Behind the control panel of a gripper, this piece keeps coolant out of the housing and also pushes the release button back after each press. From the panel's centre, the 31.6 × 53 mm panel plate covers a 25 × 47 mm window; lamp stems of 2.9 mm pass at (0, 21), (−7.5, −5), (0, −5), (7.5, −5) and (0, −15), and standoffs of 4.2 mm at (±8, ±16). The button's 4 mm nose moves 1.0 mm inward through a 10 mm hole in the plate at (0, 8.3), towards a switch 0.6 mm behind the gasket that needs 0.25 mm of travel; 300 are needed a year.

Sealing and springing back can be one job if the sheet runs unbroken behind the button. There is therefore no hole at (0, 8.3). The nose presses on a free disc 10 mm across, and the rubber pushes it back.

Nitrile stands up to coolant and oil. At 0.5 mm it is thin enough to follow the nose. Moving 1.0 mm over the 3 mm ring round the nose stretches the rubber by about 5%. The switch uses 0.85 mm of the travel, and the rubber takes up the last 0.15 mm.

The outline equals the plate's, which leaves a bonded rim at least 3 mm wide round the window. Holes of 3.4 mm for the stems and 4.6 mm for the standoffs leave play, so that nothing drags the sheet out of place.

It is cut flat by laser, which needs no tool for 300 pieces.

The part in OpenSCAD (millimetres):

```openscad
// Panel gasket. Bonded to plate and housing; across the key's hole it is free, as the key's seal and spring.

$fn = 96;

GASKET = 0.5;  // nitrile sheet under the panel
STANDOFF_D = 4.2;
PANEL_W = 31.6;
PANEL_H = 53;
PANEL_R = 3.5;
PANEL_PLAY = 0.2;
LAMPS = [[0, 21], [-7.5, -5], [0, -5], [7.5, -5], [0, -15]];
STEM_D = 3;
PANEL_HOLES = [for (x = [-8, 8], y = [-16, 16]) [x, y]];

module holes(places, d) {
    for (p = places)
        translate(p)
            circle(d / 2 + PANEL_PLAY);
}

module gasket() {
    linear_extrude(GASKET)
        difference() {
            offset(r = PANEL_R)
                square([PANEL_W - 2 * PANEL_R, PANEL_H - 2 * PANEL_R], center = true);
            holes(LAMPS, STEM_D);
            holes(PANEL_HOLES, STANDOFF_D);
        }
}

gasket();
```
